- Job: seal a live piezo ceramic and its solder joints, and hold the roots of its leads.
- Datum: centre of the outer face of a 68 × 53 mm insulating laminate, bonded to an earthed steel plate that is also 68 mm wide.
- Ceramic: 62 × 48 × 1.4 mm, centred on the laminate, up to 354 V peak.
- Two solder joints, 3.5 mm in diameter, lie 28 mm to one side and 4 mm either way of the centre line. Their tops are 3 mm above the laminate. Leads of 1.35 mm, insulated with silicone, leave over the nearer edge.
- Clamping bars begin 28.5 mm from the centre, beyond both ends of the 53 mm length. On some faces a casting stands 7.5 mm above the laminate.
- The steel bends at 60–200 Hz, over whole shifts.
- Dry room, 0–40 °C.
- Six per machine, 720 a year.

Bare silver at 354 V has to be covered completely, joints included. A resin poured in place flows round solder and leads and leaves no gap, which a loose cap would. Polyurethane cures flexible enough to follow the bending ceramic.

The block is 68 × 53 mm, the same as the laminate, so a simple frame clamped round the level steel plate forms its sides. That leaves 3 mm of resin beside the ceramic and 2.5 mm at its ends, and keeps 2 mm from the clamping bars.

It is 4.5 mm thick. This puts 3.1 mm over the ceramic and 1.5 mm over the solder joints, which stand highest. The casting, at 7.5 mm, is still 3 mm away.

Each lead runs through 6 mm of resin from the centre of its joint to the edge, which keeps its root from flexing. Polyurethane doesn't bond to silicone, so a hard tug on the wire can slip past the resin and reach the solder. The resin round the joint backs it up, but the steel plate must never be lifted or pulled by the leads.

The part in FreeCAD (millimetres):

```python
"""Piezo potting. Seals a ceramic and its solder joints, and steadies the roots of both leads."""

import FreeCAD as App
import Part
from FreeCAD import Vector

SPRING_W = 68
PIEZO_W, PIEZO_L, PIEZO_T = 62, 48, 1.4  # 72 nF each, and 253 V/mm at the peak of 354 V
INSULATOR_L = 53
POTTING_T = 4.5  # 3 mm of resin over the ceramic
LEAD_D, LEAD_ROOT, SOLDER_D, SOLDER_H = 1.35, 9, 3.5, 1.6
PAD_X, PAD_PITCH, PAD_W, PAD_GAP, ELECTRODE_T = -28, 8, 5, 1.5, 0.05  # the two solder pads


def make_piezo_plate():
    """Pad 1, at -y, is the bonded electrode wrapped round the edge; pad 2 lies on the outer, positive one."""
    plate = Part.makeBox(PIEZO_W, PIEZO_L, PIEZO_T, Vector(-PIEZO_W / 2, -PIEZO_L / 2, 0))

    # the bare gap between the electrodes
    x0 = -SPRING_W / 2  # beyond the edge of the plate
    y = -PAD_PITCH / 2
    inner = PAD_W / 2
    outer = inner + PAD_GAP
    a = Vector(x0, y - outer, PIEZO_T)
    b = Vector(PAD_X, y - outer, PIEZO_T)
    c = Vector(PAD_X, y + outer, PIEZO_T)
    d = Vector(x0, y + outer, PIEZO_T)
    e = Vector(x0, y + inner, PIEZO_T)
    f = Vector(PAD_X, y + inner, PIEZO_T)
    g = Vector(PAD_X, y - inner, PIEZO_T)
    h = Vector(x0, y - inner, PIEZO_T)
    gap = Part.Wire([
        Part.LineSegment(a, b).toShape(),
        Part.Arc(b, Vector(PAD_X + outer, y, PIEZO_T), c).toShape(),
        Part.LineSegment(c, d).toShape(),
        Part.LineSegment(d, e).toShape(),
        Part.LineSegment(e, f).toShape(),
        Part.Arc(f, Vector(PAD_X + inner, y, PIEZO_T), g).toShape(),
        Part.LineSegment(g, h).toShape(),
        Part.LineSegment(h, a).toShape(),
    ])
    plate = plate.cut(Part.Face(gap).extrude(Vector(0, 0, -ELECTRODE_T)))

    joints = []
    for side in (-1, 1):  # the solder joints and the roots of the leads
        pos = Vector(PAD_X, side * PAD_PITCH / 2, PIEZO_T)
        joints.append(Part.makeCylinder(SOLDER_D / 2, SOLDER_H, pos))
        joints.append(Part.makeCylinder(LEAD_D / 2, LEAD_ROOT, pos + Vector(0, 0, SOLDER_H / 2), Vector(-1, 0, 0)))
    return plate.multiFuse(joints).removeSplitter()


plate = make_piezo_plate()
potting = Part.makeBox(SPRING_W, INSULATOR_L, POTTING_T, Vector(-SPRING_W / 2, -INSULATOR_L / 2, 0))
potting = potting.cut(plate).removeSplitter()

result = potting
Part.show(result)
```
